- The push rod between a pipette's thumb cap and its setting screw. It passes on thrust and rotation, and its shoulder ends the dose.
- Datum: top of a 6 mm shim on the screw's shoulder, where the knob stands. Heights are upwards, at rest at full volume.
- Screw stud: 3 mm, with two flats 2.2 mm apart from 7.4 to 23.9 mm. An M3 locknut, 7 mm across and 6.5 mm high, seats at 19.4 mm and is tightened from above.
- A stop sleeve with a 7.0 mm bore has its top face at 8.175 mm. The knob must land on it after 8.75 mm of travel, then push it 3 mm further.
- A fixed nut with a 10.7 mm bore reaches up to 22.4 mm.
- Cap: ceiling at 48.2 mm, groove for a 14.08 mm bead at 45.2 mm, and a rib 1.2 wide and 1.8 deep across the top.
- 25 N thrust, 30 N mm torque; 50,000 a year.

One height matters most here: the shoulder must be 8.175 + 8.75 = 16.925 mm above the shim. Moulding it in one piece with the foot keeps other parts out of that dimension. POM slides well enough in the sleeve and the nut, which are POM too, because the side loads are small.

Below the shoulder a spigot of at most 6.8 mm runs in the sleeve. Above it the stem starts at 10 mm and widens with its draft. At the highest point that enters the 10.7 mm bore it is still only 10.4 mm.

The hole has flats over 11 mm, so torque does not depend on the locknut's friction. It is drafted from both ends to a snug waist, where two core pins meet. Above it a 7.5 mm bore gives the locknut room and leaves a 1.25 mm wall.

The head has the cap's bead, with a ramp above, and a 1.4 mm slot for the rib. A flat 0.6 mm deep in the bead keeps the gate mark off the cap.

The part in CadQuery (millimetres):

```python
"""Knob. It stands on the shim on the spindle's shoulder, and turns the spindle by its flats."""

import cadquery as cq
from math import radians, sqrt, tan

DRAFT = 0.6
TAPER = tan(radians(DRAFT))
GATE_FLAT = 0.6  # the depth of a flat that keeps a gate's vestige off the next piece
PLAY = 0.2
SCREW_PITCH = 0.35
TURNS = 24
OVERRUN = 0.5
UPPER_STOP = 181
STEM_R, HEAD_Z, HEAD_R = 5, 232.3, 6.7
BEAD_Z, BEAD_R, HEAD_TOP, KEY_W, KEY_H = 235.3, 7.04, 238.3, 1.2, 1.8
KNOB_SHOULDER, KNOB_FLOOR, KNOB_GRIP, KNOB_WALL, SPIGOT_R = 207, 209.5, 11, 1.25, 3.4
STUD_D = 3
FLATS_AF = 2.2
SHIM_T = 0.5
SHIM_Z = UPPER_STOP + (TURNS + OVERRUN) * SCREW_PITCH
KNOB_Z = SHIM_Z + SHIM_T
FLANGE_T = 1.5


def bead(base):
    """The snap bead that knob and cap share; its back slopes so that the cap strips off its core"""
    return [(HEAD_R, BEAD_Z - 0.4 - base), (BEAD_R, BEAD_Z - base), (HEAD_R - 0.2, HEAD_TOP - base)]


shoulder, floor, head, top = (z - KNOB_Z for z in (KNOB_SHOULDER, KNOB_FLOOR, HEAD_Z, HEAD_TOP))
grip, bore, rim, clear = floor - KNOB_GRIP, STEM_R - KNOB_WALL, HEAD_R - KNOB_WALL, STUD_D / 2 + 0.15
outside = [(SPIGOT_R - shoulder * TAPER, 0), (SPIGOT_R, shoulder), (STEM_R, shoulder), (STEM_R + (head - shoulder) * TAPER, head),
           (HEAD_R - 0.05, head), *bead(KNOB_Z)]
inside = [(rim, top), (rim - 0.1, head + FLANGE_T), (bore + (head - floor) * TAPER, head + FLANGE_T), (bore, floor),
          (0, floor), (0, grip), (clear, grip), (clear + grip * TAPER, 0)]
knob = cq.Workplane("XZ").polyline(outside + inside).close().revolve(360, (0, 0, 0), (0, 1, 0))

hole = cq.Workplane("XY")
for z, gap in ((grip, 0.08), (grip + KNOB_GRIP / 2, 0.02), (floor, 0.08)):  # the flatted hole, drafted from both ends
    r, y = STUD_D / 2 + gap, FLATS_AF / 2 + gap
    x = sqrt(r**2 - y**2)
    hole = (
        hole.copyWorkplane(cq.Workplane("XY", origin=(0, 0, z)))
        .moveTo(x, -y)
        .threePointArc((r, 0), (x, y))
        .lineTo(-x, y)
        .threePointArc((-r, 0), (-x, -y))
        .close()
    )
knob = knob.cut(hole.loft(ruled=True))

# the gate's flat, drafted both ways from the bead
flat, mid, reach = BEAD_R - GATE_FLAT, BEAD_Z - KNOB_Z, 5
gate = (
    cq.Workplane("YZ")
    .polyline([(flat, mid), (flat - reach * TAPER, mid - reach), (10, mid - reach),
               (10, mid + reach), (flat - reach * TAPER, mid + reach)])
    .close()
    .extrude(10, both=True)
)
knob = knob.cut(gate)

key = cq.Workplane("XY", origin=(0, 0, top - KEY_H)).box(20, KEY_W + PLAY, KEY_H, centered=(True, True, False))
knob = knob.cut(key)

result = knob
```
